In each pole of a contactor, a moving piece joins two fixed contacts and carries 20 A between them. The fixed contacts are 14.4 mm apart, centre to centre. The piece carries a riveted tip over each, with a 3.6 mm head and a 1.8 mm shank through 1.2 mm of metal. It rides in a window through a plastic tower that is 6 mm long in the piece's direction. The window is 4.3 mm wide where the piece works and 5.1 mm where it is put in. A coil spring with a 2.8 mm bore presses on its middle with 1.4 N and must not wander. Chamber walls stand 11.5 mm from the middle at either end. It must stay captive in the tower. 600,000 are needed a year.

Copper ETP, 1.2 mm thick, suits the tips' shanks and stamps cleanly at this volume. A silver flash keeps the joints with the tips from oxidising.

The ends are 4.8 mm wide, so the 3.6 mm heads are fully backed and each 1.8 mm hole keeps 1.5 mm of metal beside it. At 19 mm long, there is 1.4 mm beyond each hole, still more than the strip's thickness.

The middle narrows to 4 mm for 6.4 mm of length. This neck runs in the 4.3 mm part of the window, and the shoulders beside it stop the bridge from sliding out lengthwise, with 0.2 mm of play at each face of the tower. It carries 20 / 4.8 = 4.2 A/mm². A pip of 2.2 mm diameter, half-sheared 0.6 mm out of the strip, centres the spring without another part.

The model, in CadQuery:

```python
"""Bridge."""

import cadquery as cq

PLAY = 0.2  # running clearance of moulded pieces
SNUG = 0.1  # radius of the outline's corners
BAR_T = 1.2
BAR_W = 4.8
TIP_SHANK = 1.8
TIP_Y = 7.2
BRIDGE_L, BRIDGE_NECK, PIP_D, PIP_H = 19, 4, 2.2, 0.6
TOWER_Y = 3


def flipped(points):
    """The same corners mirrored across the X axis, in reverse order."""
    return [(x, -y) for x, y in reversed(points)]


def bridge_outline():
    """Its neck runs in the tower's window."""
    neck = TOWER_Y + PLAY
    quarter = [(neck, BRIDGE_NECK / 2), (neck, BAR_W / 2), (BRIDGE_L / 2, BAR_W / 2)]
    half = quarter + flipped(quarter)
    return half + [(-x, -y) for x, y in half]


bridge = (
    cq.Workplane("XY")
    .polyline(bridge_outline())
    .close()
    .extrude(BAR_T)
    .edges("|Z")
    .fillet(SNUG)
    .faces(">Z")
    .workplane(origin=(0, 0, 0))
    .rarray(2 * TIP_Y, 1, 2, 1)
    .hole(TIP_SHANK)
    .faces(">Z")
    .workplane(origin=(0, 0, 0))
    .circle(PIP_D / 2)
    .extrude(PIP_H)
    .faces("<Z")
    .workplane(origin=(0, 0, 0))
    .circle(PIP_D / 2)
    .cutBlind(-PIP_H)
)

result = bridge
```
